A self-driving hospital robot steadies itself on four free-running wheels, and this part hangs one of them under the steel chassis plate. Measured from the wheel's axis, the plate's underside lies 74 mm up, and two M6 screws come down through it, 11 mm to each side along the axle; the wheel is 100 mm across and 33 wide, and turns on a 34 mm long sleeve over a plain 12 × 50 mm pin, which must neither turn nor creep out. When the robot rocks, one wheel may carry 360 N, while rollers round its rim give way sideways; floors are often damp, and 1,200 are needed a year.

The wheel needs a stiff fork with both pin holes in line, so I mill it in one piece from 50 × 25 mm flat bar in 6061-T6, which stands damp floors without a coating.

- The slot is 34.2 mm wide and leaves the sleeve 0.2 mm of play.
- That leaves two ears of 7.9 mm. At 360 N the pin presses on them with 360/(2 × 12 × 7.9) = 1.9 MPa, so strength is no concern.
- The bridge is 20 mm thick. It clears the wheel by 4 mm and takes M6 threads 14 mm deep.
- A cross hole in one ear takes an M4 set screw, which locks the pin.

The slot is 66.5 mm deep and needs a long cutter. Its plain, parallel walls allow that.

The model, in CadQuery:

```python
"""Castor fork."""

import cadquery as cq

PLATE_Z = 124
ARM_T = 32
PIVOT_D = 12
CLEVIS_W = 50
CLEVIS_GAP = ARM_T + 2.2
CLEVIS_D = 25
CLEVIS_SCREW = 11
CASTOR_D = 100
FORK_BRIDGE, FORK_THREAD = 20, (6, 14)
SIDES = (-1, 1)


def pair(x, y=0, at=(0, 0)):
    """Two points on opposite sides of a middle."""
    return [(at[0] + s * x, at[1] + s * y) for s in SIDES]


PIN_LOCK = ((CLEVIS_W + CLEVIS_GAP) / 4, 0)
FORK = (PLATE_Z - CASTOR_D / 2, FORK_BRIDGE, FORK_THREAD)


def clevis(height, bridge, thread):
    """Hangs under the chassis plate; its pin runs along x through the origin."""
    top = cq.Workplane("XY", origin=(0, 0, height))
    front = cq.Workplane("XZ", origin=(0, -CLEVIS_D / 2, 0))
    gap = (
        cq.Workplane("XY", origin=(0, 0, height - bridge))
        .rect(CLEVIS_GAP, 2 * CLEVIS_D)
        .extrude(-2 * height)
    )
    pivot = cq.Workplane("YZ").circle(PIVOT_D / 2).extrude(CLEVIS_W, both=True)
    return (
        top.rect(CLEVIS_W, CLEVIS_D)
        .extrude(-(height + CLEVIS_D / 2))
        .cut(gap)
        .cut(pivot)
        .copyWorkplane(top)
        .pushPoints(pair(CLEVIS_SCREW))
        .hole(thread[0], thread[1])
        .copyWorkplane(front)
        .pushPoints([PIN_LOCK])
        .hole(4, CLEVIS_D / 2)
    )


result = clevis(*FORK)
```
